- Job: the fixed core of a small outrunner motor. It carries the stator and both bearings and stands on a quadcopter's arm.
- Datum: the arm's top face, z = 0, on the motor's axis.
- Arm: four 3.2 mm holes on a 16 mm circle, at 45 degrees to the arm, and a 7 mm hole in the middle. M3 screws come from below and reach z = 3.5.
- Bearings: 4 x 9 x 4 mm, at z = 2 to 6 and z = 9.6 to 13.6. Their inner rings are 5.6 mm across and must turn free.
- Stator: bore 10.64 mm, from z = 5.5 to 12.5. Its coils hang down to z = 4.5, and its wire ring, 13 mm inside, to z = 4.7.
- Loads: 15 N upward through the lower bearing; 0.2 N m about the axis.
- 1,200 a year.

Everything has to share one axis, so I turn the bearing tube in one piece with the foot, then mill the foot's outline. Aluminium 7075 suits the thin tube and the short threads.

The tube is 10.6 mm outside, which leaves a glue film in the stator's bore. With 8.99 mm bearing seats its wall is 0.8 mm. Between the seats a ledge narrows to 7.8 mm. It stops the outer rings, clears the inner ones, and takes the 15 N lift from the lower bearing. A 12 mm shoulder sets the stator's height and passes inside the wire ring.

The foot is a cross of four 5.4 mm wide lobes on a 13 mm hub, open between for air and wires. It is 4 mm thick: the screws get 3.5 mm of thread, and the coils hang 0.5 mm above. Torque puts only 0.2 N m / (4 × 8 mm) = 6 N on each screw.

The model, in OpenSCAD:

```openscad
// Motor base.

$fn = 96;
eps = 0.01;

MOTOR_PCD = 16;
FOOT_H = 4;
FOOT_W = 5.4;
BASE_HUB_D = 13;
TUBE_D = 10.6;
TUBE_TOP = 13.6;
SHOULDER_D = 12;
LEDGE_D = 7.8;
BEARING_D = 9;
BEARING_W = 4;
BEARING_Z = [2, TUBE_TOP - BEARING_W];
BEARING_SEAT_D = BEARING_D - 0.01;  // bored to 0.005 either way
STATOR_Z = 5.5;

// The four feet round the hub.
module base_outline() {
    offset(r = -2.5) offset(delta = 2.5) {
        circle(d = BASE_HUB_D);
        for (angle = [45, -45])
            rotate(angle) hull()
                for (x = [-1, 1] * MOTOR_PCD / 2)
                    translate([x, 0]) circle(d = FOOT_W);
    }
}

seat = BEARING_SEAT_D / 2;
ledge = LEDGE_D / 2;
tube = TUBE_D / 2;
shoulder = SHOULDER_D / 2;
low = BEARING_Z[0] + BEARING_W;
high = BEARING_Z[1];

module bore() {
    rotate_extrude() polygon([
        [0, -eps], [seat + 0.3 + eps, -eps], [seat, 0.3],
        [seat, low], [ledge, low], [ledge, high], [seat, high],
        [seat, TUBE_TOP - 0.3], [seat + 0.3 + eps, TUBE_TOP + eps], [0, TUBE_TOP + eps]
    ]);
}

difference() {
    union() {
        linear_extrude(FOOT_H) base_outline();
        rotate_extrude() polygon([
            [0, eps], [shoulder, eps], [shoulder, STATOR_Z], [tube, STATOR_Z],
            [tube, TUBE_TOP - 0.2], [tube - 0.2, TUBE_TOP], [0, TUBE_TOP]
        ]);
    }
    bore();
    for (k = [0:3])
        rotate(45 + 90 * k) translate([MOTOR_PCD / 2, 0, -eps])
            cylinder(r = 1.5, h = FOOT_H + 2 * eps);
}
```
